- Holds the two polycarbonate shells of a small padlock together, across their seam.
- Depths are measured from the outer face that it is driven into. It passes a tab of one shell from 0 to 2.0 mm, then a 0.1 mm gap, then a blind hole in the other shell from 2.1 mm to a floor at 4.0 mm.
- Both holes are 1.79 mm across and may come out up to 0.1 mm wider. They may lie 0.15 mm out of line.
- It must end flush and give a thief nothing to grip or turn.
- No steady pull acts along it, but knocks in baggage handling must not shake it out.
- Polycarbonate cracks in time if a hole is left stretched all round.
- Rain and salt air.
- Driven with a hand press. Four a lock, 800,000 a year.

A plain press fit would either stretch the plastic or fall out of a wide hole. So the body is 1.8 mm, at most 0.01 mm tight, and three ridges do the holding. Their tips lie on a 2.04 mm circle and bite 0.125 mm a side in a 1.79 mm hole. In a hole 0.1 mm wider they still bite 0.075 mm.

The pin is 4 mm long, so it bottoms as its outer end comes flush. The last 0.3 mm narrows to 1.4 mm across, which finds a hole that is 0.15 mm out of line. The ridges taper at their leading ends, so that they press into the plastic and do not shave it.

It is cold headed from stainless 304 wire, which stands salt air without plating, and the straight ridges are rolled on. It is not tumbled, because that would blunt the crests.

The model, in CadQuery:

```python
"""Case pin. A headless drive pin with a pointed lead; its origin lies on its flush end."""

import math

import cadquery as cq

PLAY = 0.1
PIN_D = 1.8
PIN_L = 4
RIDGES, RIDGE_H, RIDGE_W, RIDGE_END = 3, 0.12, 0.3, 0.3
RIDGE_TAPER = 18
PIN_PROFILE = [(0, -PIN_L), (PIN_D / 2 - 2 * PLAY, -PIN_L), (PIN_D / 2, RIDGE_END - PIN_L), (PIN_D / 2, -PLAY), (PIN_D / 2 - PLAY, 0), (0, 0)]


def turned(*profile):
    """A body of revolution about z from (radius, z) corners."""
    return cq.Workplane("XZ").polyline(profile).close().revolve()


ridge_x = PIN_D / 2 + RIDGE_H - RIDGE_W / 2
tip_w = RIDGE_W - 2 * math.sqrt(2) * RIDGE_END * math.tan(math.radians(RIDGE_TAPER))  # over corners

lead = (
    cq.Workplane("XY", origin=(ridge_x, 0, 2 * RIDGE_END - PIN_L))
    .polygon(4, RIDGE_W)
    .workplane(offset=-RIDGE_END)
    .polygon(4, tip_w)
    .loft()
)
ridge = (
    cq.Workplane("XY", origin=(ridge_x, 0, -RIDGE_END))
    .polygon(4, RIDGE_W)
    .extrude(3 * RIDGE_END - PIN_L)
    .union(lead)
)

part = turned(*PIN_PROFILE)
for i in range(RIDGES):
    part = part.union(ridge.rotate((0, 0, 0), (0, 0, 1), i * 360 / RIDGES))

result = part
```
